End piece for a floor robot's brush roller, at the side without the drive. Datum: the core's end face, z outward, mm.

Requirements:
- Core: plastic extrusion, 22 across, with an 8 x 8 square bore, corners of radius 1. Brush strips slide in its slots, whose feet lie 7.7 to 9.6 from the axis, and must not creep out.
- Carries a steel pin 3 x 10, one end knurled, standing out to z 8.
- The pin runs in a 683 bearing, z 4.5 to 7.5, in a fixed cap whose face lies at z 3.5. Only the bearing's inner ring may be touched.
- Carries a felt ring, bore 9.5, outside 20, thickness 1.5, which keeps hair from the bearing.
- 1,100 rpm, about 3 N radial load, no drive torque.
- 30,000 a year.

The flange does most of the work. It is 24 mm across and 2 thick, so it covers the ends of the core's slots and keeps the strips in. It also backs the felt, which fills the 1.5 mm between flange and cap. A seat of 9.85 mm stretches the felt's 9.5 bore, so the ring turns with the roller.

A square plug, 7.9 mm wide and 10 long, is glued into the core. The square centres it and cannot turn, and its inner 7 mm taper to start it easily.

The pin is pressed into a 2.95 mm bore, 6 mm deep, twice its diameter, which holds it straight under 3 N. A 5 mm boss gives the bore part of that depth. It stops at z 4, half a millimetre short of the bearing, so it rubs on nothing.

Behind the pin the plug is cored out to 4.4 mm, which leaves less than 2 mm of wall at its flats, against sinks. The piece is injection moulded in PC-ABS, which glues well to the core.

The model, in FreeCAD:

```python
"""Roller idle end."""

import math
import FreeCAD as App
import Part
from FreeCAD import Vector

DRAFT = 1
WALL = 2
PRESS = 0.05
GLUE = 0.1
BEARING_683 = (3, 4.3, 7, 3)
CORE_R = 11
CORE_BORE = 8


def panel(size, z, r, grow=0):
    """The outline of a square with round corners, level at z."""
    c = size / 2 + grow - r
    corners = [(c, c), (-c, c), (-c, -c), (c, -c)]
    arcs = []
    for k, (x, y) in enumerate(corners):
        turns = [math.radians(90 * k + t) for t in (0, 45, 90)]
        arcs.append([Vector(x + r * math.cos(t), y + r * math.sin(t), z) for t in turns])
    edges = []
    for arc, following in zip(arcs, arcs[1:] + arcs[:1]):
        edges.append(Part.Arc(*arc).toShape())
        edges.append(Part.LineSegment(arc[2], following[0]).toShape())
    return Part.Wire(edges)


def lean(height, draft=DRAFT):
    return abs(height) * math.tan(math.radians(draft))


def seat(d, z0, z1, lead=0.4):
    """A bore that fits, down from z0 to z1, with a lead-in chamfer at its mouth, z0."""
    bore = Part.makeCylinder(d / 2, z0 - z1, Vector(0, 0, z1))
    mouth = Part.makeCone(d / 2, d / 2 + lead, lead, Vector(0, 0, z0 - lead))
    return [bore, mouth]


FELT = (9.5, 20, 1.5)  # bore, outside, thickness


def roller_end():
    """A flange on z = 0 with a square plug for the core."""
    flange = Part.makeCylinder(CORE_R + 1, WALL)
    shield = Part.makeCylinder((FELT[0] + 0.35) / 2, FELT[2] - 0.2, Vector(0, 0, WALL))  # the hair shield's seat
    root = panel(CORE_BORE, -3, r=1, grow=-GLUE / 2)
    narrow = lean(7)
    tip = panel(CORE_BORE, -10, r=1 - narrow, grow=-GLUE / 2 - narrow)
    plug = Part.Face(root).extrude(Vector(0, 0, 3))
    taper = Part.makeLoft([root, tip], True, True)
    return flange.multiFuse([shield, plug, taper])


def make_roller_idle_end():
    end = roller_end()
    end = end.fuse(Part.makeCylinder(5 / 2, WALL, Vector(0, 0, WALL))).removeSplitter()
    for tool in seat(BEARING_683[0] - PRESS, 2 * WALL, -2, 0.3):
        end = end.cut(tool)
    end = end.cut(Part.makeCone(4.4 / 2, 4.4 / 2 - lean(8), 8, Vector(0, 0, -10)))
    return end.removeSplitter()


result = make_roller_idle_end()
Part.show(result)
```
